Twelve of these block each lock cylinder until the right key is in, so 600,000 are needed a year. Each slides in a 2.25 mm radial hole that crosses the joint between a plug of 5.465 mm radius and a shell of 5.5 mm bore radius, and that is closed 9.1 mm from the plug's axis. Below it a key pin's top stands at 3.9, 4.4 or 4.9 mm without a key, at 5.4 mm with the right one, and at up to 6.6 mm while a key slides in; above it pushes a spring of 1.6 mm outside diameter that is solid at 1.05 mm. The lock stands outdoors.

Room is the problem. With the pin at 6.6 mm only 2.5 mm is left below the chamber's end. A solid driver under the spring could be 1.45 mm long at most. On the lowest pin it would end at 5.35 mm, inside the plug, and block nothing.

So the driver is a cup with the spring inside. It is 2.4 mm long and still clears the chamber's end by 0.1 mm at full lift, with 2.1 mm for the spring. On the lowest pin it reaches 0.8 mm into the shell; on the highest it stands more than 0.5 mm deep in the plug.

The cup is 2.2 mm outside and 1.7 mm inside, with a 0.4 mm floor. It is extruded backward from a slug of brass wire, which suits this number and does not rust. A 0.1 mm chamfer on the closed end lets the turning plug lift it cleanly.

CAD program (OpenSCAD, mm):

```openscad
// Driver.

$fn = 96;

TUMBLER_D = 2.2;
DRIVER_L = 2.4;
DRIVER_BORE = 1.7;
DRIVER_FLOOR = 0.4;
CHAMFER = 0.1;

eps = 0.01;

module driver() {
    difference() {
        union() {
            cylinder(h = CHAMFER, r1 = TUMBLER_D / 2 - CHAMFER, r2 = TUMBLER_D / 2);
            translate([0, 0, CHAMFER])
                cylinder(h = DRIVER_L - CHAMFER, d = TUMBLER_D);
        }
        translate([0, 0, DRIVER_FLOOR])
            cylinder(h = DRIVER_L - DRIVER_FLOOR + eps, d = DRIVER_BORE);
    }
}

driver();
```
